A robot's front electronics need a deck. Datum: the point on the floor under the middle of the drive axle; x forward, y left. Four frame posts, tapped M5, end 108 mm up at x 282 and 345, y ±230. On top go a laser scanner at (372, 0), holes 36 x 64 mm, M5 from below; a computer at (362, 114), M4 on 60 x 124; a control board at (340, -118), M3 on 90 x 110; a 40 mm fan at (314, 204), M4 on 32 x 32; an M4 antenna at (310, -202); and four M4 cable clips, holes at x = 294, y = 140, 40, -48 and -209. Cover screws at (377, ±244), (410, ±185) and (418, ±40), 70 mm up, must stay within reach of a key. Someone may strike the stop buttons in the front corners; the deck must back up their housings, whose flat rears are free from (381, ±260) to (395, ±238). 200 a year.

I use one sheet of 5052-H32, 3 mm thick, laser-cut and bent. The rear and front edges turn down to 86 and 90 mm above the floor. These flanges stiffen the long free middle between the posts, where the scanner stands and must not shake.

The sheet is 480 mm wide at the posts and narrows to 374 mm in front, and to 362 mm at the flange, within the robot's cut corners. On each side a tongue runs out to 0.6 mm behind the stop button's housing. A hard blow bends the plastic by that much, and then the deck takes it edge-on, where a sheet is strongest. A 7 mm hole in each tongue lets a key down to the cover screw. The screws at (418, ±40) lie free in front of the deck, but those at (410, ±185) need room: the front flange has its outer face at x = 410, and if it ran out to y ±187 like the sheet behind it, it would stand over half of each screw and stop a straight key. So both front corners are notched, flange included, from x = 403 forward and from y ±181 outward. The flange then ends 4 mm short of each screw's axis, and the notch reaches 1 mm behind the bend.

The units are screwed on from above into pressed-in nuts, so nobody has to hold a nut below. The board stands on pressed-in spacers, and the scanner is screwed from below. A 30 mm hole under the fan lets it draw air from beneath.

The model, in CadQuery:

```python
"""Electronics deck."""

import math
import cadquery as cq

BOTH = (-1, 1)
QUARTERS = [(i, j) for i in BOTH for j in BOTH]
CLEAR = {3: 3.4, 4: 4.5, 5: 5.5, 6: 6.6, 8: 9}  # ISO 273 medium


def corners_of(length, width, centre=(0, 0)):
    return [(centre[0] + i * length / 2, centre[1] + j * width / 2) for i, j in QUARTERS]


HALF_WIDTH = 312
FACET_START = (370, HALF_WIDTH)
FACET_END = (439, 205)
FACET_ANGLE = math.atan2(FACET_END[0] - FACET_START[0], FACET_START[1] - FACET_END[1])
SHELL_TOP = 233
FASCIA_WALL = 3
RECESS = (12, 112, 84, 134, 16)  # from, to, bottom, top, depth
FASCIA_SCREWS = [(377, 244), (410, 185), (418, 40)]
DECK_Z = 108
DECK_POST_X, DECK_POST_Y = (282, 345), 230
DECK_THICK = 3
DECK_TOP = DECK_Z + DECK_THICK
DECK_LINE = [(266.5, 86), (266.5, DECK_Z + DECK_THICK / 2), (408.5, DECK_Z + DECK_THICK / 2), (408.5, 90)]  # middle of the sheet
DECK_PLAN = [(260, 195), (273, 195), (273, 240, 4), (348, 240, 4), (382, 187, 4), (403, 187), (403, 181), (420, 181)]  # the notch in front lets a key down to a cover screw
DECK_TONGUE = (53, 73, 0.6)  # from and to along the facet, and its gap; it takes a blow on the stop button
COMPUTER_AT, COMPUTER_BOLTS = (362, 114), (60, 124)
SCANNER_AT = (372, 0)
SCANNER_BOLTS = (36, 64)
FAN_AT, FAN_BOLTS = (314, 204), (32, 32)
ANTENNA_AT = (310, -202)
BOARD_AT = (340, -118)
BOARD_BOLTS = (90, 110)
LARGE_CLIP = 13.4
CLIP_EAR = 7
CLIPS = [((280, y, DECK_TOP), -90, LARGE_CLIP) for y in (140, 40, -48, -209)]  # place, turn, bore


def facet_point(along, depth):
    """A point in plan, along the left front corner facet and in from it."""
    out = (math.cos(FACET_ANGLE), math.sin(FACET_ANGLE))
    return (
        FACET_START[0] + out[1] * along - out[0] * depth,
        FACET_START[1] - out[0] * along - out[1] * depth,
    )


def both_sides(points):
    """A plan outline from its left half."""
    return points + [(x, -y, *r) for x, y, *r in reversed(points)]


def bent_sheet(line, thick, half_width):
    """A sheet along its middle line in x and z, bent square with an inner radius of one thickness."""
    (back, back_foot), (_, level), _, (front, front_foot) = line
    t = thick / 2
    bend = level + t - 2 * thick  # where the bends start
    return (
        cq.Workplane("XZ")
        .moveTo(back - t, back_foot)
        .lineTo(back - t, bend)
        .tangentArcPoint((back - t + 2 * thick, level + t), relative=False)
        .lineTo(front + t - 2 * thick, level + t)
        .tangentArcPoint((front + t, bend), relative=False)
        .lineTo(front + t, front_foot)
        .lineTo(front - t, front_foot)
        .lineTo(front - t, bend)
        .tangentArcPoint((front - t - thick, level - t), relative=False)
        .lineTo(back + t + thick, level - t)
        .tangentArcPoint((back + t, bend), relative=False)
        .lineTo(back + t, back_foot)
        .close()
        .extrude(half_width, both=True)
    )


def plan_prism(points, height):
    """A prism through points (x, y) or (x, y, corner radius)."""
    prism = cq.Workplane("XY").polyline([p[:2] for p in points]).close().extrude(height)
    for x, y, radius in (p for p in points if len(p) == 3):
        prism = prism.edges(cq.selectors.NearestToPointSelector((x, y, height / 2))).fillet(radius)
    return prism


def deck_posts(end):
    return [(end * x, s * DECK_POST_Y) for x in DECK_POST_X for s in BOTH]


def clip_holes():
    """The cable runs along x of the clip, and the screw is in the ear beside it."""
    ears = [
        cq.Location(point, (0, 0, turn)) * cq.Location((0, bore / 2 + CLIP_EAR, 0))
        for point, turn, bore in CLIPS
    ]
    return [ear.toTuple()[0][:2] for ear in ears]


def deck_nuts():
    return corners_of(*COMPUTER_BOLTS, COMPUTER_AT) + corners_of(*FAN_BOLTS, FAN_AT) + [ANTENNA_AT] + clip_holes()


start, stop, gap = DECK_TONGUE
tip = RECESS[4] + FASCIA_WALL + gap
tongue = [(*facet_point(along, depth), 2) for along, depth in ((start, tip), (stop, tip), (stop + 4, tip + 38))]

deck = bent_sheet(DECK_LINE, DECK_THICK, HALF_WIDTH).intersect(
    plan_prism(both_sides(DECK_PLAN[:4] + tongue + DECK_PLAN[4:]), SHELL_TOP)
)
for points, d in (
    (deck_posts(1) + corners_of(*SCANNER_BOLTS, SCANNER_AT), CLEAR[5]),
    (deck_nuts(), 5.4),
    (corners_of(*BOARD_BOLTS, BOARD_AT), 4.2),
    ([FAN_AT], 30),
    (both_sides(FASCIA_SCREWS[:1]), 7),
):
    deck = deck.cut(
        cq.Workplane("XY", origin=(0, 0, DECK_TOP)).pushPoints(points).circle(d / 2).extrude(-2 * DECK_THICK)
    )

result = deck
```
